A vibration isolation table's air springs stand on its legs, and this part closes the top of a front leg and carries the spring. The leg is a 100 mm square steel tube with 5 mm walls and 10 mm outer corner radii; two 50 mm rails meet it on its inner sides, their tops flush with its end. Measured from the leg's axis, the spring's 130 mm square base is held by four M8 screws on a 104 mm square that reach 11.4 mm below the base, and the spring's tank, 84 mm square with 8 mm corner radii, must pass down into the leg. On the outward side, 65 mm from the axis, a valve bracket is held by two M5 screws 30 mm apart, 6 mm above the leg's end, reaching 7 mm in. The load is 1.7 kN downward, indoors, and 300 are needed a year.

The part has to spread a square spring base onto a smaller tube and still leave a large opening. A laser-cut plate of S235 welds straight to leg and rails.

- **Outline:** 130 mm square, matching the base and bringing the edge out to the bracket.
- **Window:** 87 mm square with 8 mm corners, 1.5 mm clear of the tank all round. It is smaller than the tube's 90 mm inside, so the spring's load goes down into the leg's walls.
- **Thickness:** 12 mm. The M8 screws reach 11.4 mm and stay inside, and 3.5 mm of steel is left above and below each M5 thread in the edge.
- **M8 holes:** on the 104 mm square they pass 3 mm outside the leg's round corners, so they can be tapped right through.
- **M5 holes:** blind, tapped 10 mm deep. Their drill points end about 8 mm short of the window.

The cap is cut from 15 mm plate, and its face is milled level after welding, down to the 12 mm.

The part in build123d (millimetres):

```python
"""Front cap. The origin is on the leg's axis at mid-thickness, 6 mm above the leg's end; +x points outward, to the valve bracket."""

from build123d import *

CAP = 130
CAP_T = 12
CAP_R = 4
BASE_THREAD = 8
BRACKET_THREAD = 5
PITCH = {3: 0.5, 4: 0.7, 5: 0.8, 6: 1, 8: 1.25}
BLOCK = 84
BLOCK_R = 8
CAP_WINDOW = BLOCK + 3
BASE_HOLES = 104
SHELF_HOLES = 30
SHELF_TAPPED = 10
CUT = Mode.SUBTRACT


def square(pitch):
    return [Pos(sx * pitch / 2, sy * pitch / 2, 0) for sx, sy in CORNERS]


CORNERS = [(-1, -1), (1, -1), (1, 1), (-1, 1)]  # signs of x and y at a square's corners


def half_section(points):
    """A turned piece's outline in radius and height; a corner may add fillet or chamfer, and its size."""
    with BuildSketch(Plane.XZ) as section:
        Polygon(*(corner[:2] for corner in points), align=None)
        for r, z, feature, size in (corner for corner in points if len(corner) > 2):
            feature(section.vertices().sort_by_distance((r, z, 0))[0], size)
    return section.sketch


def drill_point(d):
    return 0.3 * d


def blind_tapped(d, depth):
    """A tapped hole below z = 0, drilled three pitches deeper."""
    core, drilled = (d - PITCH[d]) / 2, depth + 3 * PITCH[d]
    with BuildPart() as hole:
        revolve(half_section([(0, 0), (0, -drilled - drill_point(2 * core)), (core, -drilled), (core, -depth), (d / 2, -depth), (d / 2, 0)]), Axis.Z)
    return hole.part


for_valve = True

with BuildPart() as cap:
    with BuildSketch():
        RectangleRounded(CAP, CAP, CAP_R)
        with Locations(*square(BASE_HOLES)):
            Circle(BASE_THREAD / 2, mode=CUT)
        RectangleRounded(CAP_WINDOW, CAP_WINDOW, BLOCK_R, mode=CUT)
    extrude(amount=CAP_T / 2, both=True)
    if for_valve:
        with Locations(Plane.YZ.offset(CAP / 2)), GridLocations(SHELF_HOLES, 0, 2, 1):
            add(blind_tapped(BRACKET_THREAD, SHELF_TAPPED), mode=CUT)

result = cap.part
```
